Every terminal bar carries a test socket for 4 mm shrouded plugs. Design its metal tube.

Datum: the top face of the bar, with the tube standing square on it. The bar is copper, 2 mm thick and 6.8 mm wide, with a 2.5 mm hole. Below it there is 1.2 mm of free depth and 4.6 mm of width. An insulating sleeve with a 4.9 mm bore slips over the tube, rests on its rim 20.3 mm above the bar, and stands 2 mm higher. Plug pins reach 19 mm down from the sleeve's top.

When an ammeter is plugged in, the full 30 A passes through the tube and its joint to the bar. The joint must stay tight for life. Indoor air, pollution degree 3. We need 880,000 a year at the lowest cost.

The pin goes 17 mm past the rim, so the bore is 17.5 mm deep and 4.05 mm wide. The outside is 4.8 mm, to pass the sleeve. That leaves a 0.375 mm wall with 5.2 mm² of section, or 5.8 A/mm² at 30 A.

The closed end is 2.8 mm thick and stands on the bar as a broad shoulder. A 2.5 mm shank passes through the bar and is riveted to a head 3.8 mm wide and 0.7 mm high, which fits the room below. The shoulder carries the current, and the joint needs no solder or screw.

At this volume the shape is cold formed. A short cup is extruded from brass C260 wire and ironed to length. Boring it from solid would turn 225 of the barrel's 367 mm³ into chips. Nickel plating keeps the bore clean for the plugs.

CAD program (CadQuery, mm):

```python
"""Socket tube."""

import cadquery as cq

BAR_T = 2
TUBE_D, TUBE_L, BORE_D, BORE_L = 4.8, 20.3, 4.05, 17.5
RIVET_D, RIVET_HEAD_D, RIVET_HEAD_H = 2.5, 3.8, 0.7

tube = (
    cq.Workplane("XY")
    .circle(TUBE_D / 2)
    .extrude(TUBE_L)
    .faces(">Z")
    .workplane()
    .hole(BORE_D, BORE_L)
    .faces("<Z")
    .workplane()
    .circle(RIVET_D / 2)
    .extrude(BAR_T)
    .faces("<Z")
    .workplane()
    .circle(RIVET_HEAD_D / 2)
    .extrude(RIVET_HEAD_H)
)

result = tube
```
